- Replaceable face that touches the work in a milling vise. Two per vise, 6,000 a year.
- Datum: vise bed z = 0, centreline y = 0.
- Backs onto a flat jaw face 39 mm high and 150 or 152 mm wide.
- Held by two M10 x 20 cap screws at y = ±50, z = 21. On the movable jaw they are at z = 21.1, so that the plate clears the bed by 0.1 mm. Heads are 16 mm across and 10 mm high and must stay below the gripping face. At least 15 mm of thread goes into the jaw.
- It can be moved to the jaw's other side, where work lies on the jaw top and bears on the part of the plate above it, pushing it away from the jaw.
- Clamping force 29 kN, on rough or sharp-edged work.
- Gripping depth at least 35 mm.
- Wet with coolant. It must resist dents and allow regrinding.

Dents and regrinding call for a hard, solid plate. I mill it from C45, harden it to about 50 HRC and grind it afterwards to remove the distortion.

- Thickness is 16 mm: 5 mm under the screw head and an 11 mm counterbore. The 10 mm head lies 1 mm below the face, which is also the limit for regrinding.
- With 5 mm under the head, a 20 mm screw has 15 mm left for the jaw. On the other side the plate is levered off the jaw, with 29 kN x 44 / 21 / 2 = 30 kN on each screw. The screws must be class 12.9, which yield at 58 mm² x 1,080 MPa = 63 kN and can be tightened well beyond 30 kN. Class 8.8 yields at 37 kN and cannot.
- Height is 44 mm. That gives the gripping depth, and a 5 mm step above a 39 mm jaw when the plate is moved to the other side.
- Length is 162 mm, so the plate overhangs the wider jaw by 5 mm at each end.
- The floor of each counterbore has a 0.5 mm radius, because a sharp corner there could start a crack in the quench.
- The outer edges have a 0.5 mm chamfer. Hardened and ground, sharp ones would cut hands and chip. The chamfers leave 43 mm of flat face to grip, and 4.5 mm on the step. Regrinding wears away those round the gripping face, so they must be ground again with it.

CAD program (CadQuery, mm):

```python
"""Jaw plate. The back lies on x = 0, the gripping face toward +x."""

import cadquery as cq

PLATE_W, PLATE_H, PLATE_T = 162, 44, 16
PLATE_SCREW, SCREW_Y, SCREW_Z = (10, 20), 50, 21  # ISO 4762 M10; the outer faces of the jaws take the plates too
SCREW_SEAT = 5
QUENCH_R = 0.5
EDGE = 0.5  # sharp, hardened edges would cut hands and chip
METRIC = {5: (0.8, 5.5, 10, 8.5, 4), 6: (1, 6.6, 11, 10, 5), 10: (1.5, 11, 18, 16, 8), 12: (1.75, 13.5, 20, 18, 10)}
AHEAD = (False, True, False)

_, clear, bore, _, _ = METRIC[PLATE_SCREW[0]]
plate = (
    cq.Workplane("XY")
    .box(PLATE_T, PLATE_W, PLATE_H, centered=AHEAD)
    .edges()
    .chamfer(EDGE)
    .copyWorkplane(cq.Workplane("YZ", origin=(PLATE_T, 0, SCREW_Z)))
    .pushPoints([(side * SCREW_Y, 0) for side in (1, -1)])
    .cboreHole(clear, bore, PLATE_T - SCREW_SEAT)
    .edges("%CIRCLE")
    .edges(cq.selectors.RadiusNthSelector(-1))
    .edges("<X")
    .fillet(QUENCH_R)
)

result = plate
```
